A palletizing station's control cabinet needs an upright carrier for about 17 kg of electrical devices, which must be earthed through it and survive forklift transport; 150 are needed a year. Measured from its lower left front corner (u along, z up), it stands on a deck with M8 threads at u 60, 360 and 660, and meets a stay at z 876 with an M6 thread at u 272, all 28 mm behind the front face. There is room from u -10 to 750 and 100 mm behind. The earth lead ends on an M6 stud, which is welded to the front at (440, 66).

M4 screws enter from the front, in pairs at lower left and upper right. Pair centres and spacings are: rails (450, 466) and (450, 246), 456 x 0; ducts (360, 576) and (360, 356), 636 x 0; devices (560, 741) 262 x 190, (300, 741) 164 x 172, (150, 741) 54 x 182, (85, 741) and (35, 741) 24 x 202, (120, 466) 44 x 122, (110, 196) 114 x 162.

The plate has to stand by itself between deck and stay, so I fold it from one sheet: 720 wide, 876 high, 2.5 mm galvanised steel. Laser cutting suits 150 a year and places all the device holes in one setting. The zinc stays unpainted, so devices and earth lead find bare metal.

All four edges fold back 45 mm. The lower flange is the foot and the upper one meets the stay; the side flanges stiffen the tall edges. With the screws 28 mm behind the face, 12.5 mm of metal remains behind each 9 mm hole. The corners stay open by small gaps and need no welding.

The flange holes are drilled after folding, so bend error doesn't shift them. The top hole is also 9 mm, for an M6 screw, and its 1.5 mm of play all round takes up error in the stay. A 10.5 mm button head overlaps that hole by only 0.75 mm, and slips into it on one side when the play is used up, so an 18 x 1.6 mm washer must go under the head, with a screw 12 mm long.

The 22 device holes are 5.4 mm, for M4 clinch nuts. A device can then be changed from the front, with nobody holding a nut behind.

The model, in CadQuery:

```python
"""Backplate. x is the brief's u, and y its z plus 124, as heights count from the floor; z points out of the front face, which lies at 0."""

import math

import cadquery as cq

BASE_D = 120
FLOOR_PAD_T = 4
BASE_H = FLOOR_PAD_T + BASE_D
STAY_Y = 560
STAY_Z = 1000
FLANGE_GAP = 0.5
BACKPLATE_Y, BACKPLATE_W, BACKPLATE_T, BACKPLATE_FOOT = 850, 720, 2.5, 45
BACKPLATE_FOOT_U = (60, 360, 660)
RAIL_L = 480
RAIL_Z = (590, 370)
DUCT_L = 660
DUCT_Z = (700, 480)
ROW_U = (450, 360)
RESISTOR = (40, 190, 25)
SCREWED_DEVICES = {  # along the plate, height, (width, height, depth)
    "Arm supply": (560, 865, (278, 178, 64)), "Robot controller": (300, 865, (180, 160, 70)), "Lift drive": (150, 865, (70, 170, 180)),
    "Braking resistor": (85, 865, RESISTOR), "Bus resistor": (35, 865, RESISTOR), "Mains filter": (120, 590, (60, 110, 50)), "Air unit": (110, 320, (130, 150, 75))}
CLEARANCE = {3: 3.4, 4: 4.5, 5: 5.5, 6: 6.6, 8: 9, 10: 11, 12: 13.5, 16: 17.5}
CLINCH = {4: (5.4, 7.9, 2), 6: (8.7, 11, 4)}  # hole, body and height of a clinch nut


def row_of(pitch, count):
    return [pitch * (k - (count - 1) / 2) for k in range(count)]


def flange(a, b, z, thickness, radius, depth):
    """A flange folded down from the edge a-b of a sheet whose top lies at z, depth deep overall."""
    start, end = cq.Vector(*a, z), cq.Vector(*b, z)
    along, outer = (end - start).normalized(), radius + thickness
    origin = start + along * FLANGE_GAP - cq.Vector(0, 0, outer)
    mid = math.sqrt(0.5)
    return (
        cq.Workplane(cq.Plane(origin, xDir=(along.y, -along.x, 0), normal=along * -1))
        .moveTo(0, outer)
        .threePointArc((outer * mid, outer * mid), (outer, 0))
        .lineTo(outer, outer - depth)
        .lineTo(radius, outer - depth)
        .lineTo(radius, 0)
        .threePointArc((radius * mid, radius * mid), (0, radius))
        .close()
        .extrude(-((end - start).Length - 2 * FLANGE_GAP))
    )


SCREW_Z = -28
STAY_SCREW = (BACKPLATE_Y - STAY_Y - 18, SCREW_Z)
BACKPLATE_SCREWS = [(u, SCREW_Z) for u in BACKPLATE_FOOT_U]


def device_screws(size):
    x, y = (size[0] - 16) / 2, (size[1] + 12) / 2
    return [(-x, -y), (x, y)]


BACKPLATE_NUTS = [
    (u + du, z)
    for u, heights, length in ((ROW_U[0], RAIL_Z, RAIL_L), (ROW_U[1], DUCT_Z, DUCT_L))
    for z in heights
    for du in row_of(length - 24, 2)
] + [(u + dx, z + dy) for u, z, size in SCREWED_DEVICES.values() for dx, dy in device_screws(size)]


def backplate_face():
    by = 2 * BACKPLATE_T
    return [(by, BASE_H + by), (BACKPLATE_W - by, BASE_H + by), (BACKPLATE_W - by, STAY_Z - by), (by, STAY_Z - by)]


face = backplate_face()
plate = cq.Workplane("XY").polyline(face).close().extrude(-BACKPLATE_T)
for a, b in zip(face, face[1:] + face[:1]):
    plate = plate.union(flange(a, b, 0, BACKPLATE_T, BACKPLATE_T, BACKPLATE_FOOT))

foot_holes = (
    cq.Workplane("XZ", origin=(0, BASE_H, 0))
    .pushPoints(BACKPLATE_SCREWS)
    .circle(CLEARANCE[8] / 2)
    .extrude(-BACKPLATE_T)
)
stay_hole = (
    cq.Workplane("XZ", origin=(0, STAY_Z, 0))
    .pushPoints([STAY_SCREW])
    .circle(CLEARANCE[8] / 2)
    .extrude(BACKPLATE_T)
)
nut_holes = (
    cq.Workplane("XY")
    .pushPoints(BACKPLATE_NUTS)
    .circle(CLINCH[4][0] / 2)
    .extrude(-BACKPLATE_T)
)

result = plate.cut(foot_holes).cut(stay_hole).cut(nut_holes)
```
